Three sensor leads, each 4 mm thick, must run along a low wheeled leg without touching its rollers. Design the piece that guards them. Datum: x from the middle of the rear cross tie, heights from the floor, all on the leg's centre line.

- Rear tie: 60 long, underside at 56.6. The leads pass beneath it.
- Front tie: middle at x = 360, 60 long, from 56.6 to 82 high. It can be drilled to suit.
- Rollers: 74 in diameter, axles at x = 163 and 287, in pairs with a gap of 20 between them. Spacers on the axles fill the gap's lower part and rise to 58 when the bogie rocks. The tops of the rollers then rise to 81.6.
- A cover lies above, underside at 82.
- Both ties are steel and can be welded to.
- Wet floor, grit, 2 to 8 °C.
- 45 a year.

The only way past the rollers is the 20 mm gap between them, above the spacers at 58 and below the cover at 82. A steel tube 14 in diameter leaves 3 each side. With its axis at 68 it spans 61 to 75, so it clears the rocking spacers by about 3 and the cover by 7. A wall of 1.5 leaves an 11 mm bore, and three 4 mm leads need 8.6.

At the rear the tube has to duck under the tie, so its axis drops to 49.6 and its top touches the tie's underside, where it is welded. Two 20° bends of 45 mm radius join the levels. They are gentle enough to pull the leads through, and the tube is level again before the first roller. It ends 10 beyond the front tie, which holds it in a drilled hole.

Mild steel tube welds to the ties and needs only a simple bender.

CAD program (build123d, mm):

```python
"""Leg conduit. The middle of the rear tie lies at x = -835 here; z is the height from the floor."""

from functools import cache
from math import radians, tan
from build123d import *

T3 = 3.04
T25 = 25.4
LEG_TOP = 85
CONDUIT_D, CONDUIT_WALL, CONDUIT_R, CONDUIT_RISE, CONDUIT_X, CONDUIT_Z = 14, 1.5, 45, 20, (-835, -790, -435), (LEG_TOP - T3 - T25 - 7, 68)


def across(x):
    """Sketched in (y, z), facing forward."""
    return Plane.YZ.offset(x)


CONDUIT_CREST = CONDUIT_X[1] + (CONDUIT_Z[1] - CONDUIT_Z[0]) / tan(radians(CONDUIT_RISE))
CONDUIT_WAY = [(CONDUIT_X[0], 0, CONDUIT_Z[0]), (CONDUIT_X[1], 0, CONDUIT_Z[0]), (CONDUIT_CREST, 0, CONDUIT_Z[1]), (CONDUIT_X[2], 0, CONDUIT_Z[1])]


@cache
def make_leg_conduit():
    """Steel tube that takes the tip's leads under the rear tie, between the rollers and through the front tie"""
    with BuildPart() as part:
        with BuildLine():
            FilletPolyline(*CONDUIT_WAY, radius=CONDUIT_R)
        with BuildSketch(across(CONDUIT_X[0])), Locations((0, CONDUIT_Z[0])):
            Circle(CONDUIT_D / 2)
            Circle(CONDUIT_D / 2 - CONDUIT_WALL, mode=Mode.SUBTRACT)
        sweep()
    return part.part


result = make_leg_conduit()
```
